- What the operator's boot pushes to run a machine: the moving top of a floor pedal.
- Positions from the middle of the pedal on the floor; the boot comes from −y.
- It turns on a 3 mm pin along x at y = 36, z = 17. The pin's clips sit 67.7 mm apart and keep it in place.
- It covers a tray 63.6 wide, whose front wall is at y = −45.
- The tray stops it at two edges: y = 47, z = 22.8 when up, and y = −45, z = 17 when down, 4.1° later.
- A spring pushes up at y = −28, on a peg that needs a 4.2 hole.
- A 61 × 61 mm rubber pad goes on top, centred at y = −16.5.
- Boot force 200 N; toes and cables must not be trapped at the floor.
- 1,000 a year.

I fold it from 1.21 mm DC01 as a shallow lid: a flat roof for the rubber pad, two sides and a front skirt. The sides stiffen the roof and also form the hinge ears, so no hinge is added.

Across the sides it measures 67 mm. That leaves 0.5 mm to the tray on each side and fits between the pin's clips. The roof's underside is at z = 22.8, level with the rear stop. The ears reach 7 mm below the pin for metal round the 3.2 mm holes, and the sides' lower edges rise toward the front.

The skirt stands at y = −50 and hangs down to z = 15. At full travel it drops 86 × sin 4.1° = 6.1 mm and still clears the floor by 9, while it hides the gap above the tray's front wall. The cut edges are tumbled before powder coating, because hands pick the pedal up.

The part in build123d (millimetres):

```python
"""Treadle."""

from build123d import *

SHEET_T = 1.21
SHEET_R = 1.2  # inside bend radius
SHEET_BEND = SHEET_T + SHEET_R
STANDOFF_D = 4.2
PEDAL_W = 67
PEDAL_L = 100
PEDAL_H = 24
PEDAL_SKIRT = 9
PEDAL_PIVOT = (36, 17)
PEDAL_PIN_HOLE = 3.2
TREADLE_EAR_H = 7  # below the pivot
TREADLE_EAR_L = 10
PEDAL_SPRING_Y = -28
CUT = Mode.SUBTRACT


def at_x(x):
    """Drawn in y and z, extruded toward +x."""
    return Plane.YZ.offset(x)


def at_y(y):
    """Drawn in x and z, extruded toward -y."""
    return Plane.XZ.offset(-y)


def at_z(z):
    """Drawn in x and y, extruded toward +z."""
    return Plane.XY.offset(z)


def circles(plane, d, *centres):
    with BuildSketch(plane) as sketch:
        with Locations(*(centres or [(0, 0)])):
            Circle(d / 2)
    return sketch.sketch


def oblong(plane, u0, u1, v0, v1, r=0):
    with BuildSketch(plane) as sketch:
        with Locations(((u0 + u1) / 2, (v0 + v1) / 2)):
            Rectangle(abs(u1 - u0), abs(v1 - v0))
        if r:
            fillet(sketch.vertices(), r)
    return sketch.sketch


def outline(plane, *corners):
    """A polygon; a third number rounds that corner."""
    with BuildSketch(plane) as sketch:
        Polygon(*[c[:2] for c in corners], align=None)
        for c in corners:
            if len(c) > 2:
                fillet(sketch.vertices().sort_by_distance((c[0], c[1], 0))[0], c[2])
    return sketch.sketch


def folded(plane, *line, t=SHEET_T, r=SHEET_R):
    """The section of a sheet with square bends; the metal lies left of the line."""
    points = [Vector(*p) for p in line]
    ways = [(b - a).normalized() for a, b in zip(points, points[1:])]
    lefts = [Vector(-w.Y, w.X) * t for w in ways]
    near, far = [line[0]], [tuple(points[0] + lefts[0])[:2]]
    for k, p in enumerate(points[1:-1]):
        turns_left = ways[k].cross(ways[k + 1]).Z > 0
        q = p + lefts[k] + lefts[k + 1]
        near.append((p.X, p.Y, r + t if turns_left else r))
        far.append((q.X, q.Y, r if turns_left else r + t))
    return outline(plane, *near, line[-1], tuple(points[-1] + lefts[-1])[:2], *far[::-1])


side, end = PEDAL_W / 2, PEDAL_L / 2
front, hem, ear = SHEET_BEND - end, PEDAL_H - PEDAL_SKIRT, PEDAL_PIVOT[1] - TREADLE_EAR_H
with BuildPart() as treadle:
    extrude(folded(at_y(end), (side, ear), (side, PEDAL_H), (-side, PEDAL_H), (-side, ear)), end - front)
    extrude(outline(at_x(0), (front, hem), (front, ear), (PEDAL_PIVOT[0] - TREADLE_EAR_L, ear)), side, both=True, mode=CUT)
    extrude(folded(at_x(0), (0, PEDAL_H), (-end, PEDAL_H), (-end, hem)), side - SHEET_BEND, both=True)
    extrude(oblong(at_y(SHEET_T - end), -side, side, hem, PEDAL_H - SHEET_BEND), SHEET_T)
    extrude(circles(at_x(0), PEDAL_PIN_HOLE, PEDAL_PIVOT), side, both=True, mode=CUT)
    extrude(circles(at_z(PEDAL_H), STANDOFF_D, (0, PEDAL_SPRING_Y)), -SHEET_T, mode=CUT)

result = treadle.part
```
